First filter stage in a pool robot's canister, 5,000 a year. It must support 0.3 mm filter cloth on both sides, top and floor against 3 kPa, and hold at least 2 litres.

Datum: floor, mid-width, midway between axles; y rearward, z up, mm. It nests in a second basket whose inside tapers from x ±108, z 57 to 224 at y −81 to x ±92, z 205 to 220 at y 72. Water needs about 4 mm between them. Its flange is clamped between two others, x ±119, z 48 to 232. The front one's face is at y −88, the rear one's at y −81.5, and each joint has foam squeezed to 2 mm. Pegs 3 across pass through at x ±115.2, z 70 and 218. Clip arms 30 tall, centred on z 192, pass outside x ±117.4. Handle barbs 8 wide pass at x ±50 and reach down to z 230.8.

The two joints leave 6.5 − 4 = 2.5 mm for the flange, so that is its thickness. Behind it the basket tapers from 208 to 178 mm in width. Its floor climbs at 44° under a nearly level top, so it follows the outer basket and leaves at least about 4 mm for the water. Inside it holds about 2.3 litres.

I mould it in polypropylene with 30% glass over the cloths, which lie on the core. This bonds them along every bar, without a glued edge that could lift. The taper lets the basket draw off to the rear, and three slides form the windows in sides and top, and the ribs there. Walls are 2 mm. Bars about 9 to 11 mm wide split each side into two windows, and top and floor into four each.

Flat bars would be too weak for 3 kPa: the floor's middle one, 11 by 2 mm and 163 mm long between its ends, carries 0.14 N/mm, and even with rigidly held ends that makes 0.14 × 163² / 12 = 310 N mm, or 310 / 7.3 = 42 MPa, where plain polypropylene yields at about 30. So every bar between two windows has a rib about 2 mm thick along its outside, 5 mm high under the floor and 3 mm high on top and sides, and the polypropylene has 30% glass. The highest stress is then in the top's bars, 125 mm long: even with ends free to turn they take 0.14 × 125² / 8 = 273 N mm, or 273 / 11.5 = 24 MPa, against a strength of about 80. The glass wears the mould, so that is of hardened steel.

At rest the ribs clear the second basket by about 1 mm, and beside them the water keeps its 4 mm. At 3 kPa the top's bars may bend by up to 2 mm, and so lean on that basket's bars behind them; the sum doesn't count on this.

On the flange a rib 1.8 mm high holds the foam, and four stops 2 mm high set its squeeze. Notches pass the clips and barbs.

The model, in CadQuery:

```python
"""Coarse basket."""

import math
import cadquery as cq

DRAFT = 1
CAN_SEAM, CAN_FLANGE, CAN_RIM = -88, (119, 48, 232, 8), 2.5
SEAM_GASKET, SEAM_FOAM, SEAM_GAP = (112.7, 49.6, 229.4, 5), 3, 2  # foam, stretched round a rib on each basket's flange, and the gap that it is squeezed to
COARSE_Y = CAN_SEAM + SEAM_GAP
CAN_PEGS, CAN_PEG = [(115.2, 70), (115.2, 218)], 3  # locate both baskets
COARSE = {COARSE_Y: (104, 63, 220), 56: (89, 199, 216)}
BASKET_WALL, BASKET_BAR = 2, 9
BASKET_RIB = (2, 5, 3)  # ribs along the bars between windows, for polypropylene with 30% glass: thickness at the tip, height under the floor, height on top and sides
HANDLE_SCREWS = [(50, 239)]
CLIP_Z = 192
CLIP_LENGTH = 30
CLIP_BARB = 1.6
HANDLE_BARB, BARB_WIDTH = [(0, 1.2), (0.6, 1.1), (3.6, -0.8)], 8  # under each foot: distance behind its catch face, and overlap; a thumb on the fine basket's top frees the flange
FRONT = cq.Plane.named("XZ", (0, COARSE_Y, 0))  # the flange's front face

(y0, (w0, b0, t0)), (y1, (w1, b1, t1)) = COARSE.items()


def lean(height, draft=DRAFT):
    return abs(height) * math.tan(math.radians(draft))


def pairs(*spots):
    """Each spot and its twin on the other side."""
    return [(side * p[0], *p[1:]) for p in spots for side in (1, -1)]


def inset(points, by):
    """A counterclockwise outline, moved inward."""
    moved = []
    for a, p, b in zip(points[-1:] + points[:-1], points, points[1:] + points[:1]):
        u = cq.Vector(p[0] - a[0], p[1] - a[1]).normalized()
        v = cq.Vector(b[0] - p[0], b[1] - p[1]).normalized()
        step = (u + v) * (by / (1 + u.dot(v)))
        moved.append((p[0] - step.y, p[1] + step.x))
    return moved


def stack(on, first, z0, last, z1):
    """A solid ruled between two outlines, at heights z0 and z1."""
    return (
        cq.Workplane(on)
        .workplane(offset=z0)
        .polyline(first)
        .close()
        .workplane(offset=z1 - z0)
        .polyline(last)
        .close()
        .loft(ruled=True)
    )


def window(on, points, z0, z1, draft=DRAFT):
    """A core for a window: an outline at z0, widening toward z1."""
    return stack(on, points, z0, inset(points, -lean(z1 - z0, draft)), z1)


def basket_form(depth=0):
    lift = depth * math.hypot(1, (b1 - b0) / (y1 - y0))
    near, far = (
        [(w - depth, b + lift), (w - depth, t - depth), (depth - w, t - depth), (depth - w, b + lift)]
        for w, b, t in ((w0, b0, t0), (w1, b1, t1))
    )
    return stack("XZ", near, -y0, far, -y1)


def can_flange():
    """The clips pass notches in this flange."""
    half, bottom, top, r = CAN_FLANGE
    return (
        cq.Workplane(FRONT)
        .moveTo(0, (bottom + top) / 2)
        .rect(2 * half, top - bottom)
        .extrude(-CAN_RIM)
        .edges("|Y")
        .fillet(r)
        .pushPoints(pairs((half, CLIP_Z)))
        .rect(2 * (CLIP_BARB + 0.3), CLIP_LENGTH + 2)
        .cutBlind(-CAN_RIM)
        .pushPoints(pairs(*CAN_PEGS))
        .circle((CAN_PEG + 0.4) / 2)
        .cutBlind(-CAN_RIM)
        # notches that pass the handle's barbs
        .pushPoints([(x, top) for x, _ in pairs(*HANDLE_SCREWS)])
        .rect(BARB_WIDTH + 0.8, 2 * (HANDLE_BARB[0][1] + 0.4))
        .cutBlind(-CAN_RIM)
    )


def seam_outline(by, y):
    """The inside of the foam, moved inward."""
    half, bottom, top, r = SEAM_GASKET
    return (
        cq.Workplane("XZ", origin=(0, y, (bottom + top) / 2))
        .rect(2 * (half - r), top - bottom - 2 * r)
        .offset2D(r - SEAM_FOAM - by)
        .val()
    )


def seam_rib():
    outer = cq.Solid.makeLoft([seam_outline(-0.3, y0), seam_outline(-0.3 + lean(1.8), y0 - 1.8)], True)
    inner = cq.Solid.makeLoft([seam_outline(1.1, y0), seam_outline(1.1 - lean(2), y0 - 2)], True)
    return cq.Workplane(obj=outer).cut(cq.Workplane(obj=inner))


def basket_windows():
    """Cores for the windows: of the sides, of the top, of the floor."""
    y, bar = y0 + 4, BASKET_BAR
    middle = (b0 + t0) / 2 + 16
    side = [
        [(y, b0 + 16), (y1 - 8, b1 - 1), (y, middle)],
        [(y, middle), (y1 - 8, b1 - 1), (y1 - 8, t1 - 3), (y, t0 - 3)],
    ]
    cores = []
    for outline in side:
        core = window("YZ", inset(outline, bar / 2), w1 - 6, w0 + 1)
        cores += [core, core.mirror("YZ")]
    for k in range(4):
        a, b = (k - 2) / 2, (k - 1) / 2
        top = [(a * (w0 - 4), y), (b * (w0 - 4), y), (b * (w1 - 4), y1 - 4), (a * (w1 - 4), y1 - 4)]
        floor = [(a * (w0 - 4), b0 + 8), (b * (w0 - 4), b0 + 8), (b * (w1 - 4), b1 - 4), (a * (w1 - 4), b1 - 4)]
        cores.append(window("XY", inset(top, bar / 2), t1 - 4, t0 + 1))
        cores.append(window("XZ", inset(floor, bar / 2 + 1), -y0 - 3, -y1 - 1, 0.6))
    return cores


def basket():
    stops = (  # for the foam
        cq.Workplane(FRONT)
        .pushPoints([(x, z - 7) for x, z in pairs(*CAN_PEGS)])
        .circle(2)
        .extrude(SEAM_GAP, taper=DRAFT)
    )
    behind = cq.Workplane("XY", origin=(0, y1 - BASKET_WALL, 0)).box(400, 200, 600, centered=(True, False, True))
    room = basket_form(BASKET_WALL).cut(behind)
    frame = basket_form().union(can_flange()).union(stops).union(seam_rib()).cut(room)
    for core in basket_windows():
        frame = frame.cut(core)
    return frame


def basket_ribs():
    """Ribs along the outside of every bar between two windows, rooted 1 deep in the wall and drafted along the pull that frees them."""
    thick, drop, rise = BASKET_RIB
    reach = 1 + drop * math.hypot(1, (b1 - b0) / (y1 - y0))  # of the floor's ribs, straight down from their roots
    skew = reach * (w0 - w1) / 2 / (b1 - b0)  # keeps the sides of the floor's outer ribs in line with the pull to the rear
    near, far = (y0, w0, b0, t0, (b0 + t0) / 2 + 15), (y1, w1, b1, t1, b1 + 1.5)  # the last is the height of the sides' bar
    ends = [[a + (b - a) * share for a, b in zip(near, far)] for share in (0.01, 0.98)]  # inside the flange, and just short of the rear end

    def section(middle, root, tip, aside=0):
        half, foot = thick / 2, thick / 2 + lean(tip - root)
        return [(middle - foot, root), (middle + foot, root), (middle + aside + half, tip), (middle + aside - half, tip)]

    def rib(sections):
        return stack("XZ", sections[0], -ends[0][0], sections[1], -ends[1][0])

    side = rib([[p[::-1] for p in section(z, w - 1, w + rise)] for _, w, _, _, z in ends])
    ribs = [side, side.mirror("YZ")]
    for k in (-1, 0, 1):
        ribs.append(rib([section(k * (w / 2 - 2), t - 1, t + rise) for _, w, _, t, _ in ends]))
        ribs.append(rib([section(k * (w / 2 - 2), b + 1, b + 1 - reach, k * skew) for _, w, b, _, _ in ends]))
    return ribs


def make_coarse_basket():
    ribbed = basket()
    for rib in basket_ribs():
        ribbed = ribbed.union(rib)
    return ribbed


result = make_coarse_basket()
```
